A robot's leg swings about its wheel's axis, driven by a gearmotor that stays still. Design the gear on the leg. Distances are along the wheel's axis, from the flange face that the gear is screwed to.

- The driving pinion has 17 teeth, module 1.5, 20 degrees, with its axis 56.25 mm from the wheel's axis. Its teeth lie between 3 and 14 mm from the flange.
- The flange has a pilot 143.96 mm across, 1.7 mm high, and twelve M4 clearance holes on a 153 mm circle.
- A fixed drum 125 mm across passes through the middle, with a pocket for the pinion.
- A cover opening 170 mm across surrounds the gear; a fixed plate stands 21 mm from the flange.
- The leg holds 131 N m at rest; a clutch limits knocks to 151 N m.
- Dry, open to indoor dust.

A gear with outside teeth would have a pitch radius of 56.25 - 12.75 = 43.5 mm and run into the drum, so this is an internal ring. The centre distance sets its teeth: 2 x 56.25 / 1.5 + 17 = 92.

At 151 N m the tooth force is 151 / 0.069 = 2,190 N. The pinion overlaps the 11 mm teeth by 10 mm, so force over face and module is 146 MPa before the tooth's form factor. That calls for hardened 42CrMo4.

The ring is 164 mm across and 13 mm long, which leaves 3 mm to the cover opening. A 144 mm recess, 2 mm deep, centres it on the flange. The rim is scalloped between the twelve screws to save mass; 4.6 mm of steel remains behind the tooth roots there, and 3.4 mm at the screw holes.

It is turned from tube, and the teeth are shaped. Hardening distorts the ring a little, and the pilot is ground afterwards, because it decides how true the teeth run.

The part in FreeCAD (millimetres):

```python
"""Ring gear. z runs along the wheel's axis toward the flange, whose face is at z = 55."""

import math
import FreeCAD as App
import Part
from FreeCAD import Vector

CLEARANCE = {3: 3.4, 4: 4.5, 5: 5.5, 6: 6.6, 8: 9.0}
EDGE = 0.5                  # lead-in chamfer of shafts and bores
UP = Vector(0, 0, 1)


def polar(r, angle):
    return r * math.cos(math.radians(angle)), r * math.sin(math.radians(angle))


def ring(r, count, start=0):
    return [polar(r, start + 360 * k / count) for k in range(count)]


LEG_MODULE = 1.5
RING_TEETH = 92
RING_Z, RING_FACE, RING_BACK, RING_D, RING_PILOT, RING_BOLT_R = 42, 53, 55, 164, 144, 76.5
RING_BOLTS = ring(RING_BOLT_R, 12, 15)
RING_SCALLOPS, RING_SCALLOP_R, RING_SCALLOP_D = 12, 99.5, 48
RING_TIP_D, RING_ROOT_D = LEG_MODULE * (RING_TEETH - 1.6), LEG_MODULE * (RING_TEETH + 2.5)


def half_section():
    """The sketch that a turned piece is revolved from."""
    outer, tip, pilot = RING_D / 2, RING_TIP_D / 2, RING_PILOT / 2
    points = [
        (outer - EDGE, RING_Z),
        (outer, RING_Z + EDGE),
        (outer, RING_BACK - EDGE),
        (outer - EDGE, RING_BACK),
        (pilot + EDGE, RING_BACK),
        (pilot, RING_BACK - EDGE),
        (pilot, RING_FACE),
        (tip + EDGE, RING_FACE),
        (tip, RING_FACE - EDGE),
        (tip, RING_Z + EDGE),
        (tip + EDGE, RING_Z),
    ]
    return Part.Face(Part.makePolygon([Vector(r, 0, z) for r, z in points + points[:1]]))


def tooth_flank(module, teeth, root, tip, thinning, count):
    """Radius and half angle of an involute tooth of 20 degrees, from root to tip."""
    pitch = module * teeth / 2
    base = pitch * math.cos(math.radians(20))
    involute = lambda r: math.tan(math.acos(base / r)) - math.acos(base / r)
    radii = [root + (tip - root) * k / (count - 1) for k in range(count)]
    return [(r, math.degrees((math.pi * module / 2 - thinning) / (2 * pitch) + involute(pitch) - involute(r))) for r in radii]


def gear_outline(module, teeth, root, tip, thinning, z):
    flank = tooth_flank(module, teeth, root, tip, thinning, 3)
    teeth_points = []
    for k in range(teeth):
        middle = 360 * k / teeth
        teeth_points.append([[Vector(*polar(r, middle + side * a), z) for r, a in flank] for side in (-1, 1)])
    edges = []
    for k, (rising, falling) in enumerate(teeth_points):
        following = teeth_points[(k + 1) % teeth][0]
        edges += [
            Part.Arc(*rising).toShape(),
            Part.LineSegment(rising[-1], falling[-1]).toShape(),
            Part.Arc(*falling[::-1]).toShape(),
            Part.LineSegment(falling[0], following[0]).toShape(),
        ]
    return Part.Face(Part.Wire(edges))


BACKLASH = 0.1

part = half_section().revolve(Vector(0, 0, 0), UP, 360)

outline = gear_outline(LEG_MODULE, RING_TEETH, RING_TIP_D / 2 - 0.2, RING_ROOT_D / 2, -BACKLASH, RING_Z)
part = part.cut(outline.extrude(UP * (RING_FACE - RING_Z)))

scallop = Part.makeCylinder(RING_SCALLOP_D / 2, RING_BACK - RING_Z, Vector(RING_SCALLOP_R, 0, RING_Z))
part = part.cut([scallop.rotated(Vector(0, 0, 0), UP, 360 * k / RING_SCALLOPS) for k in range(RING_SCALLOPS)])

part = part.cut([Part.makeCylinder(CLEARANCE[4] / 2, RING_BACK - RING_Z, Vector(x, y, RING_Z)) for x, y in RING_BOLTS])

result = part
Part.show(result)
```
